- Closes the underside of a radio-control steering servo and supports its circuit board. Heights are from the servo's base, in mm.
- The case above ends at 4.7. Its outline there is 59.2 × 30.2, with flat sides, ends bowed to R28 and corners of about R2.6. A lip inside that outline, set in by 0.9, reaches down to 3.7.
- The board's underside lies at 3.7. Solder tails reach down to 2.0. The board is notched 5 mm wide round each screw. It is 1 mm thick, and six ledges of the case end 0.15 above it, at 4.85.
- Eight 2.2 mm screws come from below at x ±23.5, −6.3 and 9.3, y ±12.3. Their heads are 4.2 across and 1.8 high and must not stand out of the base.
- At one end the cover presses a rubber lead grommet up into a 7.1 mm wide notch.
- Dust, petrol and oil; 50,000 a year.

Only 4.7 mm of height is available, and the screw heads, the floor and the solder tails share it. The floor is 1.6 mm thick, which leaves 0.4 mm under the longest tails.

Round each screw stands a 7.6 mm boss that ends at 3.7 mm. The board's edge rests on the ring outside its 5 mm notch and the case's ledges keep it down, so it needs no screws of its own. The heads seat at 2.1 mm, 0.3 mm inside the base, with 1.6 mm of plastic above them. Reliefs 1.2 mm deep open to the sides around the heads.

A rebate leaves a 0.8 mm skirt outside the case's lip. The stepped joint locates the cover and slows dust.

The part is injection moulded in PA6-GF30, which stands fuel and screw pressure. The outside narrows downward from the rim, so it leaves the cavity freely, and the lower edge is rounded to R1.3.

The model, in FreeCAD:

```python
"""Bottom cover."""

import math
import FreeCAD as App
import Part
from FreeCAD import Vector

LENGTH = 59
WIDTH = 30
BOW_R, CORNER_R = 28, 2.5
COVER_H, SEAM_Z = 4.7, 34.6
SEAM_V = 0.25
BASE_R = 1.3
DRAFT, CORE_DRAFT = 0.5, 0.8
SLOPE, CORE_SLOPE = math.tan(math.radians(DRAFT)), math.tan(math.radians(CORE_DRAFT))
WALL = 1.7
FLOOR_T = 1.6
SKIRT = 0.8
BOTTOM_LIP = 1
INSIDE_R = 0.5
TAB_Z = 45
SEAM_INSET = (TAB_Z - SEAM_Z) * CORE_SLOPE
BASE_INSET = SEAM_INSET - (SEAM_Z - COVER_H) * SLOPE
SCREW_XS, SCREW_Y = (-23.5, -6.3, 9.3, 23.5), 12.3
SCREWS = [(x, side * SCREW_Y) for x in SCREW_XS for side in (-1, 1)]
RELIEF_W, RELIEF_H = 4.7, 1.2
HEAD_SEAT_D, HEAD_SEAT_Z = 4.4, 2.1
MOUTH_D = 2.5
COVER_BOSS_D = 7.6
BOARD_Z = COVER_H - BOTTOM_LIP


def case_outline(z, inset, turn=0):
    """Flat sides and bowed ends, moved in by inset.

    The flat sides run on round the corners by the angle turn.
    """
    r, centre = BOW_R - inset, LENGTH / 2 - BOW_R
    # the rounded corners keep their centres at every inset
    corner_r = CORNER_R - inset
    cy = WIDTH / 2 - CORNER_R
    cx = centre + math.sqrt((BOW_R - CORNER_R) ** 2 - cy ** 2)
    angle = math.atan2(cy, cx - centre)
    bx, by = centre + r * math.cos(angle), r * math.sin(angle)
    middle = (angle + math.pi / 2) / 2
    mx, my = cx + corner_r * math.cos(middle), cy + corner_r * math.sin(middle)
    ex, ey = cx + corner_r * math.sin(turn), cy + corner_r * math.cos(turn)
    curves = [
        Part.Arc(Vector(bx, by, z), Vector(centre + r, 0, z), Vector(bx, -by, z)),
        Part.Arc(Vector(bx, -by, z), Vector(mx, -my, z), Vector(ex, -ey, z)),
        Part.LineSegment(Vector(ex, -ey, z), Vector(-ex, -ey, z)),
        Part.Arc(Vector(-ex, -ey, z), Vector(-mx, -my, z), Vector(-bx, -by, z)),
        Part.Arc(Vector(-bx, -by, z), Vector(-centre - r, 0, z), Vector(-bx, by, z)),
        Part.Arc(Vector(-bx, by, z), Vector(-mx, my, z), Vector(-ex, ey, z)),
        Part.LineSegment(Vector(-ex, ey, z), Vector(ex, ey, z)),
        Part.Arc(Vector(ex, ey, z), Vector(mx, my, z), Vector(bx, by, z)),
    ]
    return Part.Wire([curve.toShape() for curve in curves])


def drafted_case(z, inset, depth, slope, turn=0):
    """The case outline taken down from z, narrowing with depth."""
    top = case_outline(z, inset)
    bottom = case_outline(z - depth, inset + depth * slope, turn)
    return Part.makeLoft([top, bottom], True, True)


def room(z, inset, depth, post_d):
    """The drafted room inside the wall, round the screw posts."""
    hollow = drafted_case(z, inset, depth, CORE_SLOPE)
    for x, y in SCREWS:
        base = Vector(x, y, z - depth)
        post = Part.makeCone(post_d / 2 + depth * SLOPE, post_d / 2, depth, base)
        # keep the seam of the cone outside the room
        post.rotate(base, Vector(0, 0, 1), math.copysign(90, y))
        hollow = hollow.cut(post)
    # floor edges and upright edges
    edges = [e for e in hollow.Edges if e.CenterOfMass.z < z - 0.01]
    return hollow.makeFillet(INSIDE_R, edges)


def relief(x, y):
    """Room for a screw head, open to the side and, at the corners, to the end."""
    r = RELIEF_W / 2
    sx, sy = math.copysign(1, x), math.copysign(1, y)

    def at(u, v):
        return Vector(x + sx * u, y + sy * v, 0)

    if abs(x) == SCREW_XS[-1]:
        d = r * math.sqrt(0.5)
        arc = Part.Arc(at(-r, 0), at(-d, -d), at(0, -r))
        points = [at(0, -r), at(2 * r, -r), at(2 * r, 2 * r), at(-r, 2 * r), at(-r, 0)]
    else:
        arc = Part.Arc(at(-r, 0), at(0, -r), at(r, 0))
        points = [at(r, 0), at(r, 2 * r), at(-r, 2 * r), at(-r, 0)]
    lines = [Part.LineSegment(a, b).toShape() for a, b in zip(points, points[1:])]
    return Part.Face(Part.Wire([arc.toShape()] + lines)).extrude(Vector(0, 0, RELIEF_H))


# the tiny turn makes the flat sides and corners of the wall ruled spline faces
cover = drafted_case(COVER_H, BASE_INSET, COVER_H, SLOPE, turn=1e-6)
cover = cover.makeFillet(BASE_R, [e for e in cover.Edges if e.CenterOfMass.z < 0.01])
cover = cover.makeChamfer(SEAM_V, [e for e in cover.Edges if e.CenterOfMass.z > COVER_H - 0.01])

# rebate and pan; the board lies on the screw bosses
cover = cover.cut(drafted_case(COVER_H, BASE_INSET + SKIRT, BOTTOM_LIP, SLOPE))
cover = cover.cut(room(BOARD_Z, BASE_INSET + WALL, BOARD_Z - FLOOR_T, COVER_BOSS_D))

# open reliefs for the screw heads
for x, y in SCREWS:
    cover = cover.cut(relief(x, y))
    cover = cover.cut(Part.makeCylinder(HEAD_SEAT_D / 2, HEAD_SEAT_Z - RELIEF_H, Vector(x, y, RELIEF_H)))
    mouth_h = BOARD_Z - HEAD_SEAT_Z
    cover = cover.cut(Part.makeCone(MOUTH_D / 2 - mouth_h * SLOPE, MOUTH_D / 2, mouth_h, Vector(x, y, HEAD_SEAT_Z)))

result = cover
Part.show(result)
```
